Design the drive-side holder that fixes a bicycle's crank bearing in the frame and sets its sideways position. Distances run inwards from the frame shell's right face.

- Shell thread: 1.370 in x 24 TPI, left-hand, 34.8 mm major and 34.23 mm pitch diameter; mouth chamfered 1 mm. Engage at least 7 mm of full thread.
- Ball bearing: 31 mm across (+0/-0.011), from 2.5 to 12.5 mm. It should stay in the holder during handling, without losing much internal clearance. Touch only its outer ring, which has a 27 mm bore.
- A spacer tube, 30.9 mm across, starts at 12.5 mm and needs centring over at least 3 mm.
- Tool: 20 teeth, for a socket 28.8 mm across the teeth and 31.8 mm across the grooves; 50 N m.
- Loads: 11.7 kN pushing the bearing outwards; 4.8 kN radially.
- Outside the shell: at most 5 mm long and 45 mm across.
- Road spray; 200,000 a year.

A flange, 40 mm across and 3.5 mm thick, stops on the shell's face and so locates everything else. At this volume I cold form the blank in C10C steel, with flange and splines included. The splines run straight and open outwards, so the punch can withdraw.

The tool socket is 5 mm deep, with a countersink to guide the tool. A 1 mm shoulder separates it from the bearing. Its 27.5 mm bore keeps it on the outer ring.

The bearing's seat, flange face and thread are cut in one chucking, so they run true to each other. The thread is cut up to a 33.3 mm neck, below its root, where the tool runs out; 8.6 mm of full thread remains. The neck's 1.2 mm radius lies within the shell's chamfer, so the flange seats.

After zinc plating the bore is 30.975 to 31.000 mm, a light press on most bearings. A few pairs are up to 0.011 mm loose and may slip apart in handling; a tighter bore would take more of the bearing's clearance. It continues 3.5 mm past the bearing to centre the tube.

CAD program (CadQuery, mm):

```python
"""Right cup. z = 0 is the flange's outer face and z runs inwards; the shell's right face is at z = 3.5."""

import math
import cadquery as cq

BEARING_D = 31
BEARING_W = 10
SPAN = 41  # between the bearings
SHELL_W, SHELL_THREAD_D, SHELL_PITCH_D, PITCH, THREAD_ANGLE = 68, 34.8, 34.23, 25.4 / 24, 60
THREAD_D, THREAD_PITCH_D, THREAD_ROOT = SHELL_THREAD_D - 0.1, SHELL_PITCH_D - 0.08, 0.2  # plated, 0.05 under the basic pitch diameter
BAND_D, BAND_RAMP, EDGE = 33, 2, 0.2
MOUTH_L = 0.3  # leads the bearing and the sleeve in
LEFT_PROUD = 1.5  # the left cup stands out of the shell by this much
RIGHT_L, RIGHT_THREAD_END = 19.5, 15
FLANGE_D, FLANGE_T, FLANGE_R = 40, 3.5, 0.8
NECK_D, NECK_L, NECK_R = 33.3, 2.2, 1.2  # the radius ends inside the shell's chamfer, so that the flange seats
FLOOR_BORE = 27.5  # a cup's shoulder bears on the outer ring only
RIGHT_BORE = BEARING_D
SPLINES, SPLINE_MAJOR, SPLINE_MINOR = 20, 31.8, 28.8  # for the 20-tooth cartridge tool
SPLINE_DEPTH, SPLINE_GROOVE, SPLINE_FLANK, SPLINE_R = 5, 3, 80, 0.3
LEAD_IN_D, LEAD_IN_SLOPE = 32, 30  # the teeth are countersunk to guide the tool in
SEAT_END = SPAN / 2 + BEARING_W
CUP_FACE = (LEFT_PROUD + SHELL_W + FLANGE_T) / 2
CUP_FLOOR = CUP_FACE - SEAT_END
NECK_END = FLANGE_T + NECK_L
THREAD_DEPTH = (THREAD_D - THREAD_PITCH_D + (PITCH / 2 - THREAD_ROOT) / math.tan(math.radians(THREAD_ANGLE / 2))) / 2
LEAD_IN_DEPTH = (LEAD_IN_D - FLOOR_BORE) / 2 * math.tan(math.radians(LEAD_IN_SLOPE))
NECK = [
    (THREAD_D / 2, NECK_END + (THREAD_D - NECK_D) / 2),
    (NECK_D / 2, NECK_END),
    (NECK_D / 2, FLANGE_T),
    (FLANGE_D / 2 - EDGE, FLANGE_T),
    (FLANGE_D / 2, FLANGE_T - EDGE),
]


def cup_band(thread_end, length):
    """(r, z) of a cup's plain band, from the mouth to the thread."""
    return [(BAND_D / 2 - EDGE, length), (BAND_D / 2, length - EDGE), (BAND_D / 2, thread_end + BAND_RAMP), (THREAD_D / 2, thread_end)]


def cup_bore(bore, length):
    """(r, z) of a cup's inside, from the outer face to the mouth."""
    return [(LEAD_IN_D / 2, 0), (FLOOR_BORE / 2, LEAD_IN_DEPTH), (FLOOR_BORE / 2, CUP_FLOOR), (bore / 2, CUP_FLOOR),
            (bore / 2, length - MOUTH_L), (bore / 2 + EDGE, length)]


def corner(sketch, r, z):
    """The sketch with its vertex at (r, z) selected."""
    return sketch.reset().vertices(cq.selectors.NearestToPointSelector((r, z, 0)))


def tool_socket():
    """The splines by which a cup is tightened."""
    middle = (SPLINE_MINOR + SPLINE_MAJOR) / 4
    inner, outer = middle - SPLINE_GROOVE / 2, middle + SPLINE_GROOVE / 2
    root = SPLINE_GROOVE / 2
    tip = root - SPLINE_GROOVE / math.tan(math.radians(SPLINE_FLANK))
    groove = (
        cq.Workplane("XY")
        .polyline([(inner, -root), (outer, -tip), (outer, tip), (inner, root)])
        .close()
        .extrude(SPLINE_DEPTH)
    )
    socket = cq.Workplane("XY").circle(SPLINE_MINOR / 2).extrude(SPLINE_DEPTH)
    for k in range(SPLINES):
        socket = socket.union(groove.rotate((0, 0, 0), (0, 0, 1), k * 360 / SPLINES))
    major = (
        cq.Workplane("XY")
        .circle(SPLINE_MAJOR / 2)
        .extrude(SPLINE_DEPTH)
        .rotate((0, 0, 0), (0, 0, 1), 180 / SPLINES)
    )
    return socket.intersect(major).edges("|Z").fillet(SPLINE_R)


def thread_groove(start, end, lefthand):
    """The turns of the shell thread's groove, from z = start to past z = end."""
    root, height = THREAD_D / 2 - THREAD_DEPTH, THREAD_DEPTH + 0.05
    mouth = THREAD_ROOT + 2 * height * math.tan(math.radians(THREAD_ANGLE / 2))
    helix = cq.Wire.makeHelix(PITCH, PITCH, root, lefthand=lefthand)
    turn = (
        cq.Workplane("XZ")
        .polyline([(root, -THREAD_ROOT / 2), (root + height, -mouth / 2), (root + height, mouth / 2), (root, THREAD_ROOT / 2)])
        .close()
        .sweep(helix, isFrenet=True)
    )
    return [turn.translate((0, 0, start + k * PITCH)) for k in range(math.ceil((end - start) / PITCH))]


outline = [*cup_bore(RIGHT_BORE, RIGHT_L), *cup_band(RIGHT_THREAD_END, RIGHT_L), *NECK, (FLANGE_D / 2, 0)]
section = cq.Sketch().polygon([*outline, outline[0]])
section = corner(section, FLANGE_D / 2, 0).fillet(FLANGE_R)
section = corner(section, NECK_D / 2, FLANGE_T).fillet(NECK_R)

cup = cq.Workplane("XZ").placeSketch(section.reset()).revolve(360, (0, 0, 0), (0, 1, 0))
for turn in thread_groove(NECK_END - PITCH / 2, RIGHT_THREAD_END + BAND_RAMP, lefthand=True):
    cup = cup.cut(turn)
cup = cup.cut(tool_socket())

result = cup
```
